If a welding robot's shoulder runs past its range, a lug on the arm hits one of two aluminium cups, which crumple. They need an anvil on the turret.

Take the shoulder axis as centre, and the line midway between the two cups as 0°.

- Each cup is 18 mm across and 40 mm long, and is held by one M4 screw through its floor.
- The open ends of the cups are centred 92 mm from the axis, at +42° and −42°. Each cup lies square to the radius there.
- The seat is a flat milled face on an aluminium casting. The cups' axes should run about 10 mm above it.
- The reducer inside is 159 mm across. A boss of the arm sweeps past 44 mm above the seat.
- Load: 11 kN from the drive, 22 kN in a crash, along either cup.
- It must survive a crash and take new cups. 2,000 a year.

The anvil has to stay sound while the cups give way, so it is a solid block of S235, laser-cut from 19.05 mm plate. That thickness lets the whole 18 mm floor of a cup bear on it, and puts the cup's axis 9.5 mm above the seat.

Going back 40 mm from each cup's open end gives two slanted end faces, 26 mm wide, each with an M4 thread. The inner edge lies 85.5 mm from the axis and clears the reducer by 6 mm.

Three M10 bolts hold the block. Two stand 32 mm apart behind the end faces. The third is 122 mm out, within 2 mm of where the axes of the cups cross, so a blow from either side runs toward it. The outline narrows to a heel round that bolt.

Even if the heel bolt alone took the 22 kN, without friction, it would see about 380 MPa in shear, which a screw of class 12.9 bears. The holes are drilled in a jig, and the block is blackened.

The model, in build123d:

```python
"""J2 stop."""

import math
from dataclasses import dataclass, replace
from functools import cache
from build123d import *

LEAD_IN = 0.5
DRILL_POINT = 140
FLIP = Rot(180, 0, 0)
PITCH = {3: 0.5, 4: 0.7, 5: 0.8, 6: 1, 8: 1.25, 10: 1.5, 16: 2}
TAP_DRILL = {3: 2.5, 4: 3.3, 5: 4.2, 6: 5, 8: 6.8, 10: 8.5}
CLEARANCE = {3: 3.4, 4: 4.5, 5: 5.5, 6: 6.6, 8: 9, 10: 11, 16: 18}
COUNTERBORE = {3: 6.5, 4: 8, 5: 9.5, 6: 11, 8: 15, 10: 18, 16: 32}
CAP_HEAD = {3: (5.5, 2.5), 4: (7, 3), 5: (8.5, 4), 6: (10, 5), 8: (13, 6), 10: (16, 8), 16: (24, 14)}  # ISO 4762: head, key
FLAT_HEAD, FLAT_KEY = 2.24, {3: 2, 4: 2.5}  # ISO 10642: head in diameters, key
PLAIN_WASHERS = {8: (8.4, 16, 1.6), 10: (10.5, 20, 2), 16: (17, 30, 3)}  # ISO 7089, 300 HV
PLANES = {"X": Plane.YZ, "Y": Plane.XZ, "Z": Plane.XY}


def polar(radius, angle, about=(0, 0)):
    return about[0] + radius * math.cos(math.radians(angle)), about[1] + radius * math.sin(math.radians(angle))


def across(axis, level):
    """The plane square to an axis; its two coordinates are the other two, in order."""
    return PLANES[axis].offset(-level if axis == "Y" else level)


def at(way, level, u=0, v=0):
    """A place on the plane square to an axis, with its z pointing that way."""
    return Location(across(way[1], level)) * Pos(u, v) * Rot(0 if way in ("+X", "-Y", "+Z") else 180, 0, 0)


def point(place, *local):
    return list((place * Pos(*local)).position)


def corners(points):
    """The circles that round the corners (u, v, radius) of an anticlockwise polygon."""
    circles = []
    for k, (u, v, r) in enumerate(points):
        a, b = ((Vector(*points[n % len(points)][:2]) - Vector(u, v)).normalized() for n in (k - 1, k + 1))
        centre = Vector(u, v) + (a + b) * (r / abs(a.cross(b).Z))
        circles.append((centre.X, centre.Y, math.copysign(r, b.cross(a).Z)))
    return circles


def arcs(circles, inset=0):
    """An outline runs anticlockwise round circles (u, v, radius; negative for a hollow) like a belt.
    Gives centre, radius, first angle and sweep of each arc."""
    leaves = [math.degrees(math.atan2(b[1] - a[1], b[0] - a[0]) - math.acos((a[2] - b[2]) / math.dist(a[:2], b[:2])))
              for a, b in zip(circles, circles[1:] + circles[:1])]
    return [((u, v), r - inset, leaves[k - 1], (leaves[k] - leaves[k - 1]) % math.copysign(360, r))
            for k, (u, v, r) in enumerate(circles)]


def outline(plane, circles, inset=0):
    """The sketch of such an outline on a plane or place."""
    if len(circles) == 1:
        return plane * Face(Wire.make_circle(circles[0][2] - inset, Plane((*circles[0][:2], 0))))
    bows = [[polar(r, first + sweep * t, centre) for t in (0, 0.5, 1)] for centre, r, first, sweep in arcs(circles, inset)]
    edges = [e for a, b in zip(bows, bows[1:] + bows[:1]) for e in (Edge.make_three_point_arc(*a), Edge.make_line(a[2], b[0]))]
    return plane * Face(Wire(edges))


def spun(points, place=Location(), mode=Mode.ADD):
    """Revolves the corners (radius, z) about the z of a place."""
    section = Face(Wire.make_polygon([(r, 0, z) for r, z in points]))
    revolve(place * section, Axis.Z.located(place), mode=mode)


def machine(features):
    for feature in features:
        feature.cut()


@dataclass
class Holes:
    """Like holes, drilled against the z of their places; end is "through", "point" or "flat"."""
    name: str
    places: list
    diameter: float
    depth: float
    end: str = "through"
    over: float = 0
    thread: int = 0
    thread_depth: float = 0
    reamed: bool = False
    fine: float = 0
    countersink: float = 0

    @property
    def place(self):
        return self.places[0]

    @property
    def pitch(self):
        return self.fine or PITCH[self.thread]

    def cut(self):
        r = self.diameter / 2
        tip = r / math.tan(math.radians(DRILL_POINT / 2)) if self.end == "point" else 0
        wall = [(r, self.over), (r, -self.depth)]
        if self.countersink:
            wall[:1] = [(self.countersink / 2, 0), (r, r - self.countersink / 2)]
        if self.thread:
            wall = [(self.thread / 2, self.over), (self.thread / 2, -self.thread_depth)]
            wall += [(r, -self.thread_depth), (r, -self.depth)] if tip else []
        with BuildPart(mode=Mode.PRIVATE) as hole:
            spun([(0, self.over), *wall, (0, -self.depth - tip)])
        with Locations(*self.places):
            add(hole.part, mode=Mode.SUBTRACT)


def tapped(name, places, size, depth, through=False, over=0):
    drilled = depth if through else depth + 2 * PITCH[size]
    return Holes(name, places, TAP_DRILL[size], drilled, "through" if through else "point", over, size, depth)


@dataclass
class Bolts:
    """Socket screws of class 12.9 with a locking patch: places on the tapped face with z toward the heads, whose seats lie grip above it."""
    name: str
    size: int
    length: int
    grip: float
    places: list
    washer: bool = False
    countersunk: bool = False

    @property
    def lift(self):
        return PLAIN_WASHERS[self.size][2] if self.washer else 0

    def heads(self):
        return [p * Pos(0, 0, self.grip) for p in self.places]

    def within(self, place):
        return replace(self, places=[place.inverse() * p for p in self.places])

    def clear(self):
        return Holes(self.name, self.heads(), CLEARANCE[self.size], self.grip, countersink=FLAT_HEAD * self.size * self.countersunk)

    def clear_from_seat(self, depth=0):
        return Holes(self.name, [p * FLIP for p in self.places], CLEARANCE[self.size], depth or self.grip)

    def sunk(self, depth):
        return Holes(self.name + " head", self.heads(), PLAIN_WASHERS[self.size][1] + 2 if self.washer else COUNTERBORE[self.size], 0, "flat", depth)

    def tapped(self, through=0, over=0):
        depth = through or math.ceil(self.length - self.grip - self.lift + 1.5 * PITCH[self.size])
        return tapped(self.name, self.places, self.size, depth, bool(through), over)

    def on(self, link):
        screw = (make_flat_screw if self.countersunk else make_screw)(self.size, self.length)
        return [link * head * Pos(0, 0, self.lift) * screw for head in self.heads()]

    def washers_on(self, link):
        return [link * head * make_ring(*PLAIN_WASHERS[self.size]) for head in self.heads()]


@dataclass
class Turned:
    """A turned piece: (diameter, length) outside and inside from z = 0 up, every edge broken."""
    outside: list
    inside: list
    edge: float = LEAD_IN
    bevel: float = 0  # a larger chamfer at the top
    nose: float = 0  # depth of a 20 degree lead-in at the bottom, for the lip of a seal

    @property
    def length(self):
        return sum(length for _, length in self.outside)

    def line(self, steps, side):
        points, z = [], 0
        for k, (diameter, length) in enumerate(steps):
            r = diameter / 2
            drops = [side * (r - steps[n][0] / 2) if 0 <= n < len(steps) else math.inf for n in (k - 1, k + 1)]
            low, high = (max(0, min(self.edge, drop / 2, length / 3)) for drop in drops)
            if self.bevel and side > 0 and k == len(steps) - 1:
                high = self.bevel
            if self.nose and side > 0 and k == 0:
                points += [(r - self.nose, 0), (r, self.nose / math.tan(math.radians(20)))]
            else:
                points += [(r - side * low, z), (r, z + low)] if low else [(r, z)]
            z += length
            points += [(r, z - high), (r - side * high, z)] if high else [(r, z)]
        return points

    def revolve(self):
        bore = self.line(self.inside, -1) if self.inside else [(0, 0), (0, self.length)]
        spun(self.line(self.outside, 1) + bore[::-1])


@dataclass
class Sheet:
    """A piece of sheet on z = 0: outline, holes (x, y, diameter), windows and flanges."""
    thickness: float
    circles: list
    holes: tuple = ()
    windows: tuple = ()
    flaps: tuple = ()

    @property
    def radius(self):
        return self.thickness

    def hinge(self, flap):
        height = self.thickness + self.radius if flap.angle > 0 else -self.radius
        return Axis((flap.x, 0, height), (0, -flap.side * math.copysign(1, flap.angle), 0))

    def folded(self, flap):
        """Where the flange's own origin lies once it is bent."""
        pivot = self.hinge(flap).position
        return Pos(pivot) * Rot(0, -flap.side * flap.angle, 0) * Pos(0, 0, -pivot.Z)

    def web(self):
        with BuildSketch(mode=Mode.PRIVATE) as sketch:
            add(outline(Plane.XY, self.circles))
            for circles in [*self.windows, *([(x, y, d / 2)] for x, y, d in self.holes)]:
                add(outline(Plane.XY, circles), mode=Mode.SUBTRACT)
        return sketch.face()

    def leaf(self, flap):
        with BuildSketch(mode=Mode.PRIVATE) as sketch:
            Polygon(*[(flap.side * s, y) for s, y in [(0, flap.span[0]), *flap.points, (0, flap.span[1])]][::flap.side], align=None)
            fillet([v for v in sketch.vertices() if abs(v.X) > 1], 3)
            for s, y, d in flap.holes:
                with Locations((flap.side * s, y)):
                    Circle(d / 2, mode=Mode.SUBTRACT)
        return sketch.face()

    def form(self):
        extrude(self.web(), self.thickness, dir=(0, 0, 1))
        for flap in self.flaps:
            (y0, y1), t = flap.span, self.thickness
            root = Face(Wire.make_polygon([(flap.x, y0, 0), (flap.x, y1, 0), (flap.x, y1, t), (flap.x, y0, t)]))
            revolve(root, self.hinge(flap), abs(flap.angle))
            extrude(self.folded(flap) * self.leaf(flap), t, dir=Plane(self.folded(flap)).z_dir)


SHOULDER_AHEAD = 150
SHOULDER_UP = 450
RANGES = {"J1": (-170, 170), "J2": (-90, 160), "J3": (-190, 85), "J4": (-190, 190), "J5": (-140, 140), "J6": (-270, 270)}
J2 = (-SHOULDER_AHEAD, SHOULDER_UP)  # y and z in the turret
STOP_THICKNESS, OVERRUN, LUG_ANGLE, BUFFER_FLOOR = 19.05, 2, 22, 2


@dataclass
class Stop:
    """A steel block on a reducer's seat with an aluminium cup at each end, between the two angles at which the arm's lug must end."""
    joint: str
    seat: Location
    radius: float
    limits: tuple
    width: float
    cup: tuple  # outside, bore, length
    bolt: tuple  # size, length, pitch
    heel: float = 0  # radius of a third bolt, where the axes of the cups cross

    @property
    def place(self):
        return self.seat * Rot(0, 0, sum(self.limits) / 2)

    def ends(self):
        """The middles of the block's end faces, with z toward the lug and x outward."""
        half = (self.limits[1] - self.limits[0] - LUG_ANGLE) / 2 - OVERRUN
        return [Rot(0, 0, side * half) * Pos(self.radius, -side * self.cup[2], STOP_THICKNESS / 2) * Rot(-side * 90, 0, 0) for side in (-1, 1)]

    @property
    def block(self):
        rim = [(*point(end, side * u / 2, 0, 0)[:2], 2) for end, side in zip(self.ends(), (1, -1)) for u in (-self.width, self.width)]
        heel = [(self.heel + 11, v, 6) for v in (-9, 9) if self.heel]
        return Sheet(STOP_THICKNESS, corners(rim[:2] + heel + rim[2:]))

    @property
    def bolts(self):
        size, length, pitch = self.bolt
        points = [(self.ends()[0].position.X, v / 2) for v in (-pitch, pitch)] + [(self.heel, 0)] * bool(self.heel)
        return Bolts(f"{self.joint} stop bolt", size, length, STOP_THICKNESS, [self.place * Pos(*p) for p in points])

    @property
    def screws(self):
        return Bolts(f"{self.joint} buffer screw", 4, 6, BUFFER_FLOOR, [self.place * end for end in self.ends()])

    @property
    def block_cuts(self):
        return [self.bolts.within(self.place).clear(), self.screws.within(self.place).tapped()]

    @property
    def buffer(self):
        return Turned([self.cup[::2]], [], 0.3)

    @property
    def buffer_cuts(self):
        _, bore, length = self.cup
        return [Holes("hollow", [Pos(0, 0, length)], bore, length - BUFFER_FLOOR, "flat"), Holes("screw", [Pos(0, 0, BUFFER_FLOOR)], CLEARANCE[4], BUFFER_FLOOR)]


J2_SEAT = -42
J2_STOP_RADIUS = 92
J2_PLACE = at("-X", J2_SEAT, *J2)
J2_STOP = Stop("J2", J2_PLACE, J2_STOP_RADIUS, (270 - RANGES["J2"][0], 630 - RANGES["J2"][1]), 26, (18, 14, 40), (10, 35, 32), 122)


def hexagon(flats, low, high, mode=Mode.ADD):
    with BuildSketch(Plane.XY.offset(low), mode=Mode.PRIVATE) as sketch:
        RegularPolygon(flats / 2, 6, major_radius=False)
    extrude(sketch.sketch, high - low, mode=mode)


@cache
def make_ring(bore, outside, height):
    with BuildPart() as piece:
        spun([(bore / 2, 0), (outside / 2, 0), (outside / 2, height), (bore / 2, height)])
    return piece.part


@cache
def make_screw(size, length):
    (head, flats), r, tip = CAP_HEAD[size], size / 2, min(0.12 * size, 0.6)
    with BuildPart() as piece:
        spun([(0, -length), (r - tip, -length), (r, tip - length), (r, 0), (head / 2, 0), (head / 2, 0.9 * size), (head / 2 - 0.1 * size, size), (0, size)])
        hexagon(flats, 0.45 * size, size, Mode.SUBTRACT)
    return piece.part


@cache
def make_flat_screw(size, length):
    r, head, tip = size / 2, FLAT_HEAD * size / 2, 0.1 * size
    with BuildPart() as piece:
        spun([(0, -length), (r - tip, -length), (r, tip - length), (r, r - head), (head, 0), (0, 0)])
        hexagon(FLAT_KEY[size], -0.4 * size, 0, Mode.SUBTRACT)
    return piece.part


sheet = J2_STOP.block
cuts = J2_STOP.block_cuts

with BuildPart() as piece:
    sheet.form()
    machine(cuts)

result = piece.part
```
